Hold a lithium-ion pack down on a flat tray in a mobile robot, so that it stays put when the robot hits a wall or is carried nose-down.

The pack is 114 (x) by 70 (y) by 39 high, with rounded edges, and weighs 0.6 kg. Datum: tray surface under the pack's middle; y is the driving direction, mm. It rests on foam, and a second foam pad goes on top; each pad is 6 thick and works best squeezed to 4. Screws for M3 come up through the tray at (±71, ±15). Leads leave the pack's rear face at x -40 and between x 27 and 49, and must not be pinched.

A collision at 44 m/s² makes the pack push with 26 N. Free room: x ±95, y ±41, 55 high. Needed: 200 a year.

A hat-shaped strap over the pack holds it in x and z, and a tab before and behind holds it in y. All of it is one cross-shaped blank of 2 mm 5052-H32 with six bends.

The top's inner face stands 47 mm above the tray: 39 for the pack and 4 for each squeezed pad. Screwing the strap down therefore sets the squeeze, with nothing to adjust. Walls and tabs leave 0.5 mm beside the pack.

The strap is 50 mm wide. The tabs are 40 mm wide and hang 22 mm down, so the rear one ends at x ±20 and passes between the leads. If the full 26 N acted at a tab's tip, its bend would see 26 x 20 / 26.7 = 19.5 MPa.

The feet reach 20 mm outward. Each has two 4.2 mm holes for press-in nuts, because the screws come from below and nobody can hold a loose nut there.

CAD program (FreeCAD, mm):

```python
"""Battery strap. A hat over the battery, with a tab before and behind it"""

import math

import FreeCAD as App
import Part
from FreeCAD import Vector

SIDES = (-1, 1)
T, BEND_R = 2, 2
CLINCH_HOLE = 4.2
BATTERY_SIZE = (114, 70, 39)
BATTERY_PLAY = 0.5
PAD_SQUEEZED = 4
STRAP_W, STRAP_FOOT, STRAP_SCREWS, STRAP_TAB = 50, 20, (142, 30), (40, 22)


def grid(x, y, across, along):
    return [(x + i * across / 2, y + j * along / 2) for i in SIDES for j in SIDES]


def outline(*corners):
    """A polygon through (x, y) corners, square ones; a third number rounds that corner."""
    points = [Vector(c[0], c[1], 0) for c in corners]
    bends = []
    for i, corner in enumerate(corners):
        point = points[i]
        if len(corner) < 3:
            bends.append([point])
            continue
        radius = corner[2]
        back = (points[i - 1] - point).normalize()
        ahead = (points[(i + 1) % len(points)] - point).normalize()
        middle = point + (back + ahead) * (radius * (1 - math.sqrt(0.5)))
        bends.append([point + back * radius, middle, point + ahead * radius])
    edges = []
    for bend, following in zip(bends, bends[1:] + bends[:1]):
        if len(bend) == 3:
            edges.append(Part.Arc(*bend).toShape())
        edges.append(Part.LineSegment(bend[-1], following[0]).toShape())
    return Part.Face(Part.Wire(edges))


def bent_section(*corners, radius=BEND_R, thickness=T):
    """The section of a folded sheet: the corners run along one face, and the metal lies to their left."""
    points = [Vector(x, y, 0) for x, y in corners]
    normals = [Vector(0, 0, 1).cross(b - a).normalize() for a, b in zip(points, points[1:])]
    near, far = [], []
    for point, before, after in zip(points, normals[:1] + normals, normals + normals[-1:]):
        other, turn = point + (before + after) * (thickness / (1 + before.dot(after))), before.cross(after).z
        radii = [[], []] if abs(turn) < 1e-6 else [[radius + thickness], [radius]] if turn > 0 else [[radius], [radius + thickness]]
        near.append((point.x, point.y, *radii[0]))
        far.append((other.x, other.y, *radii[1]))
    return outline(*near, *reversed(far))


STRAP_H = BATTERY_SIZE[2] + 2 * PAD_SQUEEZED + T

wall, end = BATTERY_SIZE[0] / 2 + T + BATTERY_PLAY, BATTERY_SIZE[1] / 2 + T + BATTERY_PLAY

hat = bent_section((wall + STRAP_FOOT, T), (wall, T), (wall, STRAP_H), (-wall, STRAP_H), (-wall, T), (-wall - STRAP_FOOT, T))
hat = hat.extrude(Vector(0, 0, STRAP_W))
# section upright in XZ, width along Y
hat.Placement = App.Placement(Vector(0, STRAP_W / 2, 0), App.Rotation(Vector(1, 0, 0), 90))

tabs = bent_section((end, STRAP_H - STRAP_TAB[1]), (end, STRAP_H), (-end, STRAP_H), (-end, STRAP_H - STRAP_TAB[1]))
tabs = tabs.extrude(Vector(0, 0, STRAP_TAB[0]))
# section upright in YZ, width along X
tabs.Placement = App.Placement(Vector(-STRAP_TAB[0] / 2, 0, 0), App.Rotation(Vector(1, 1, 1), 120))

strap = hat.fuse(tabs).removeSplitter()
for x, y in grid(0, 0, *STRAP_SCREWS):
    strap = strap.cut(Part.makeCylinder(CLINCH_HOLE / 2, T, Vector(x, y, 0)))

result = strap
Part.show(result)
```
